The ankle drives of a running robot need eight stationary ring gears a year. Three planets of 54 teeth, module 0.6 and 20°, run inside the ring, on a 21.6 mm radius. The ring's front face, the datum, bears on a 1 mm washer that overlaps the outer ring of the output bearing; this gear must press that bearing home. Eight M3 screws come through from the front on an 83.5 mm circle, with four 3 mm dowels between them that reach 5.5 mm past the datum. The planets lie from 1.25 to 13.25 mm behind it. A grease cover goes on the back. A rotor cup with an inside diameter of 89.9 mm spins round the ring, so no housing wall can centre it. The ring holds 154 N m at the peak.

With a rotor spinning outside, the ring can be held only by its front face. Four dowels therefore centre it as well as carry its torque, 154 / 0.04175 / 4 = 920 N each, or 56 MPa on the holes.

The planets give the tooth count: 2 × (21.6 + 16.2) / 0.6 = 126. The outside is 89 mm, which leaves just under 0.5 mm to the rotor cup. The ring is 14.5 mm long and covers the planets at both ends.

All holes are blind from the front, so grease can't leak through them. The M3 screws pull the ring onto the washer, and the washer onto the bearing, which needs no retainer of its own.

Only 1.7 mm of steel lies between tooth root and thread. The ring is 16MnCr5, turned, tapped and gear-shaped, then case-hardened with plugged holes to keep the threads soft. Outside and dowel holes are ground last.

CAD program (CadQuery, mm):

```python
"""Ankle ring."""

import math
import cadquery as cq

SNUG = 0.02  # play of a dowel in the piece that comes off it
LEAD = 0.4  # lead-in chamfer
PITCH = {3: 0.5}
CORE = {3: 2.5}  # tap drills
BACKLASH = 0.04  # off each tooth
COVER_T = 1
ANKLE_MODULE = 0.6
ANKLE_RING = 126
ANKLE_WALL = -10.5
ANKLE_CARRIER_BACK = -24
ANKLE_RING_D, ANKLE_RING_BOLTS = 89, 83.5
ANKLE_TEETH = dict(module=ANKLE_MODULE, tip=1, root=1.25)


def polar(r, angle):
    return r * math.cos(math.radians(angle)), r * math.sin(math.radians(angle))


def evenly(count, first=0):
    return [first + 360 * k / count for k in range(count)]


def ring_opening(teeth, module, tip, root):
    """The corners of a ring's opening with a gap on +x, 20 degree involute."""
    pressure = math.radians(20)
    r = module * teeth / 2
    base = r * math.cos(pressure)
    involute = lambda a: math.tan(a) - a
    width = module * math.pi / 2 + BACKLASH
    # the flanks of so large a ring are flat to 0.02
    side = [(q, math.degrees(width / (2 * r) + involute(pressure) - involute(math.acos(base / q))))
            for q in (r - module * tip, r + module * root)]
    points = []
    for a in evenly(teeth):
        points += [polar(q, a - t) for q, t in side] + [polar(q, a + t) for q, t in side[::-1]]
    return points


ANKLE_RING_BACK = ANKLE_CARRIER_BACK - COVER_T
ANKLE_RING_DOWEL_DEPTH = 7


def make_dowel_hole(d, depth):
    """A blind hole for a dowel, with its lead-in and the drill's point."""
    r = (d + SNUG) / 2
    return (
        cq.Workplane("XZ")
        .polyline([
            (0, 0),
            (r + LEAD, 0),
            (r, -LEAD),
            (r, -depth),
            (d / 2 - 0.1, -depth),
            (0.05, -depth - 0.28 * d),
            (0, -depth - 0.28 * d),
        ])
        .close()
        .revolve(360, (0, 0), (0, 1))
    )


def make_ankle_ring():
    """Four dowels centre it and take its torque. Its front face, the datum, is z = -10.5, and its back z = -25."""
    opening = (
        cq.Workplane("XY", origin=(0, 0, ANKLE_RING_BACK))
        .polyline(ring_opening(ANKLE_RING, **ANKLE_TEETH))
        .close()
        .extrude(-ANKLE_RING_BACK)
    )
    ring = (
        cq.Workplane("XY", origin=(0, 0, ANKLE_RING_BACK))
        .circle(ANKLE_RING_D / 2)
        .extrude(ANKLE_WALL - ANKLE_RING_BACK)
        .edges("%CIRCLE")
        .chamfer(LEAD)
        .cut(opening)
    )

    # blind threads, and the tap drill's run-out under them
    ring = (
        ring.faces(">Z")
        .workplane(origin=(0, 0, ANKLE_WALL))
        .polarArray(ANKLE_RING_BOLTS / 2, 22.5, 360, 8)
        .hole(3, 7.5)
        .polarArray(ANKLE_RING_BOLTS / 2, 22.5, 360, 8)
        .hole(CORE[3], 7.5 + 2 * PITCH[3])
    )

    dowel_hole = make_dowel_hole(3, ANKLE_RING_DOWEL_DEPTH).val()
    dowel_holes = (
        cq.Workplane("XY", origin=(0, 0, ANKLE_WALL))
        .polarArray(ANKLE_RING_BOLTS / 2, 0, 360, 4)
        .eachpoint(lambda loc: dowel_hole.moved(loc), True)
    )
    return ring.cut(dowel_holes)


result = make_ankle_ring()
```
